Folding propeller blades on a quadcopter need a pivot that stays free after the hub is screwed tight. Each blade's root is glass-filled nylon, 4.5 mm thick, with a pivot hole 5.1 mm across at its narrowest, and sits between two flat metal bridges that an M3 screw draws together. A wave washer lies on the root: 5.3 mm bore, 1.1 mm high when free, 20 N/mm. It should press with 10 to 15 N, so that the blade swings but doesn't flap. At full thrust the blade pulls outward with about 600 N. Dust and damp grass are normal. Eight go on each aircraft, 16,000 a year.

If the screw clamped the blade itself, its tightness would decide whether the blade could swing. A hard sleeve through the root takes the clamping instead. I turn it from 303 stainless steel, which machines easily and doesn't rust in wet grass.

Its length sets the friction. At 5.0 mm it leaves 0.5 mm above the 4.5 mm root, so the washer is squeezed by 0.6 mm and presses with 12 N, however hard the screw is tightened.

The outside diameter is 4.95 mm, which passes the washer's bore and gives the nylon a broad seat: 600 N over 4.95 x 4.5 mm is 27 MPa. A 3.2 mm bore clears the M3 screw and leaves a wall of nearly 0.9 mm. Small 0.2 mm chamfers let the blade slide on without shaving the nylon.

CAD program (CadQuery, mm):

```python
"""Blade bush."""

import cadquery as cq

M3_CLEAR = 3.2
BUSH_PLAY = 0.05
BLADE_BUSH_D = 5
BLADE_BUSH_L = 5

result = (
    cq.Workplane("XY")
    .circle((BLADE_BUSH_D - BUSH_PLAY) / 2)
    .extrude(BLADE_BUSH_L)
    .faces("<Z or >Z")
    .edges()
    .chamfer(0.2)
    .cut(cq.Workplane("XY").circle(M3_CLEAR / 2).extrude(BLADE_BUSH_L))
)
```
